Inside a 32 mm air cylinder this part turns pressure into 804 N on the rod, and it also starts the cushioning at both ends. The cap faces are 130 mm apart and the stroke is 100 mm; a bumper 2.5 mm thick with a 14.6 mm bore goes on each side. In each cap a collar seals on a 16 mm spear, with its lip 2 mm behind the cap face. Cushioning must begin 17 mm before the front stop and 12 mm before the rear one. The piston carries two U-cups 32 x 24 x 3.25 mm, a slit magnet ring 28.8 x 20 x 8 mm and a slit guide ring of 29 mm bore and 11.4 mm width. It slides onto an 8.96 mm rod shank, between an 11.975 mm shoulder and an M8 nut that clamps with 4.4 kN. 20,000 a year are built.

Spears and piston must run true to each other, so they are one piece, turned from 6061-T6 bar; bore, front spear and seal grooves come in one chucking.

The stroke leaves 30 mm for piston and bumpers, so the body is 25 mm long. Side by side, the four grooves would fill 26.8 mm. The magnet therefore lies in a deeper groove under the guide ring, with a U-cup on each side.

Beyond its bumper, the front spear needs 2 mm to reach the lip, a 2 mm taper and 17 mm of cushion: 21 mm. The rear one needs 16 mm. The whole piston is 67 mm long.

Both bumpers snap into 14.6 mm grooves at the spear roots. The 1.5 mm end chamfers start inside the guide ring's bore and spread it during fitting. At 20 °C, clamp and push together, 5.2 kN, bear on 40 mm² at the rod's shoulder: 130 MPa, about half the yield.

The part in FreeCAD (millimetres):

```python
"""Piston."""

import math

import FreeCAD as App
import Part
from FreeCAD import Vector

BORE = 32
STROKE = 100
BODY_L = 94 + STROKE
CAP_L = 26
BARREL_L = BODY_L - 2 * CAP_L
FRONT_CUSHION = 17
REAR_CUSHION = 12
EDGE = 0.3
SPIGOT_L = 6
SPIGOT_END = CAP_L + SPIGOT_L
KEEPER_T = 1.2
COLLAR_GROOVE_W = 3.5
COLLAR_GROOVE_AT = SPIGOT_END - KEEPER_T - COLLAR_GROOVE_W
PISTON_D, PISTON_L = 31.4, 25
PISTON_BORE = 9
PISTON_RAMP = 1.5  # starts inside the wear ring's bore, and opens the ring as it is pushed on
BUMPER_T = (BARREL_L - STROKE - 2 * SPIGOT_L - PISTON_L) / 2
BUMPER_BORE = 14.6
COLLAR_LIP_AT = 2.7
SPEAR_D, SPEAR_TIP_D, SPEAR_TAPER_L = 16, 14.6, 2
SPEAR_BASE = PISTON_L / 2 + BUMPER_T + (SPIGOT_END - COLLAR_GROOVE_AT - COLLAR_LIP_AT) + SPEAR_TAPER_L
FRONT_SPEAR_END = SPEAR_BASE + FRONT_CUSHION
REAR_SPEAR_END = SPEAR_BASE + REAR_CUSHION
CUP_BORE = 24
CUP_GROOVE_W = 3.5
CUP_AT = 7
WEAR_RING_BORE = 29
WEAR_RING_W = 11.4
WEAR_GROOVE_W = WEAR_RING_W + 0.2
MAGNET_BORE = 20
MAGNET_W = 8
MAGNET_GROOVE_W = MAGNET_W + 0.2


def band(inner, outer, start, width, way=1):
    """A plain ring or groove, from start along way (1 is up, -1 is down)."""
    base, axis = Vector(0, 0, way * start), Vector(0, 0, way)
    return Part.makeCylinder(outer / 2, width, base, axis).cut(Part.makeCylinder(inner / 2, width, base, axis))


face = PISTON_L / 2
piston = Part.makeCylinder(PISTON_D / 2, PISTON_L, Vector(0, 0, -face))
piston = piston.makeChamfer(PISTON_RAMP, [e for e in piston.Edges if isinstance(e.Curve, Part.Circle)])
for way, end in ((-1, FRONT_SPEAR_END), (1, REAR_SPEAR_END)):
    # Cushion spear, the bumper's groove at its root, and the U-cup's groove
    axis = Vector(0, 0, way)
    taper_at = end - SPEAR_TAPER_L
    spear = Part.makeCylinder(SPEAR_D / 2, taper_at - face, axis * face, axis)
    tip = Part.makeCone(SPEAR_D / 2, SPEAR_TIP_D / 2, SPEAR_TAPER_L, axis * taper_at, axis)
    piston = piston.fuse(spear).fuse(tip).removeSplitter()
    piston = piston.cut(band(BUMPER_BORE, BORE, face, BUMPER_T, way))
    piston = piston.cut(band(CUP_BORE, BORE, CUP_AT, CUP_GROOVE_W, way))
piston = piston.cut(band(WEAR_RING_BORE, BORE, -WEAR_GROOVE_W / 2, WEAR_GROOVE_W))
piston = piston.cut(band(MAGNET_BORE, BORE, -MAGNET_GROOVE_W / 2, MAGNET_GROOVE_W))

# Bore, countersunk at both ends
piston = piston.cut(Part.makeCylinder(PISTON_BORE / 2, FRONT_SPEAR_END + REAR_SPEAR_END,
                                      Vector(0, 0, -FRONT_SPEAR_END)))
sink_r = PISTON_BORE / 2 + EDGE
sink_h = sink_r / math.tan(math.radians(60 / 2))
for way, end in ((-1, FRONT_SPEAR_END), (1, REAR_SPEAR_END)):
    piston = piston.cut(Part.makeCone(sink_r, 0, sink_h, Vector(0, 0, way * end), Vector(0, 0, -way)))

result = piston.removeSplitter()
Part.show(result)
```
